A remote has two keys under a sliding cover. This is the right-hand one, and it makes the toy spin.

Datum: the top of the switch's plunger at rest, on its axis; x to the right, y toward the remote's nose.

- Switch: 1.6 N, 0.25 mm of travel, plunger 2 mm across.
- The case above has a ceiling at z = 2.2 mm and an outer face at z = 3.4 mm.
- Opening: x from −4.1 to 6.0, y from −2.8 up to an arc of 15.6 mm radius centred at (−6.0, −10.9), with corners rounded by 1 mm.
- The cover slides 0.15 mm above the outer face and must never touch or press the key.
- The key drops in from inside and cannot fall out. It must not hold the switch down when the case is screwed shut.
- 120,000 a year, for small fingers.

The sliding cover settles the height. The key's top lies at z = 3.15 mm, 0.25 mm below the case's face, so the cover passes over it with room to spare. Pressed, it sinks another 0.25 mm, which a fingertip still reaches in an opening 10 mm wide.

The cap follows the opening, 0.2 mm smaller all round, with its top edge rounded by 0.3 mm. A flange 0.9 mm thick reaches 0.55 mm beyond the opening and traps the key behind the case. There is 0.25 mm between flange and ceiling. If the parts stack up a little high, the key rises into that gap and does not press the switch.

A short pin, 2.2 mm across at its tip, rests on the plunger, in line with the switch's axis. A finger that lands to one side tips the key until the flange's far edge meets the ceiling; the key then works as a lever and still presses the plunger, at most 1 mm off its axis. The key is moulded in ABS, parted round the flange and gated on it, where the case hides the mark.

CAD program (CadQuery, mm):

```python
"""Turn key, drawn where it stands in the remote: the origin is the middle of the remote's underside, z up.
The top of the switch's plunger, the brief's datum, is at (6, 18.6, 10.9)."""

import cadquery as cq

DRAFT = 1
BOARD_T = 0.8
REMOTE_W = 35
REMOTE_L = 57
REMOTE_END = 9.6
REMOTE_H = 14.3
REMOTE_WALL = 1.2
KEY_X = (1.9, 12)
KEY_Y = 15.8
KEY_R = 15.6
KEY_SWITCH_AT = (6, 18.6)
KEY_FLANGE, KEY_LIFT = (0.55, 0.9), 0.25  # width and thickness; free room over it, so that no key is held down
KEY_SWITCH_H = 2.5
REMOTE_BOARD_Z = 7.6


def post(x, y, z0, z1, d, draft=DRAFT):
    """A round boss, d across at its lower end z1, that widens by its draft up toward z0."""
    return cq.Workplane("XY", origin=(x, y, z1)).circle(d / 2).extrude(z0 - z1, taper=-draft)


NOSE_Y = REMOTE_L / 2 - (REMOTE_W ** 2 / 4 + REMOTE_END ** 2) / 2 / REMOTE_END  # centre of the nose's arc
REMOTE_BOARD_TOP = REMOTE_BOARD_Z + BOARD_T
REMOTE_ROOF = REMOTE_H - REMOTE_WALL
KEY_FLANGE_Z = REMOTE_ROOF - KEY_LIFT


def key_plate(side, grow, z, height):
    """A quarter round that follows the nose."""
    block = cq.Workplane("XY", origin=(side * sum(KEY_X) / 2, KEY_Y - grow, z)).box(
        KEY_X[1] - KEY_X[0] + 2 * grow, 12, height, centered=(True, False, False)
    )
    return (
        cq.Workplane("XY", origin=(0, NOSE_Y, z))
        .circle(KEY_R + grow)
        .extrude(height)
        .intersect(block)
        .edges("|Z")
        .fillet(1 + grow)
    )


side = 1

flange = key_plate(side, KEY_FLANGE[0], KEY_FLANGE_Z - KEY_FLANGE[1], KEY_FLANGE[1])
cap = key_plate(side, -0.2, KEY_FLANGE_Z, REMOTE_WALL).faces(">Z").edges().fillet(0.3)
plunger = post(side * KEY_SWITCH_AT[0], KEY_SWITCH_AT[1], KEY_FLANGE_Z - KEY_FLANGE[1], REMOTE_BOARD_TOP + KEY_SWITCH_H, 2.2)

result = flange.union(cap).union(plunger)
```
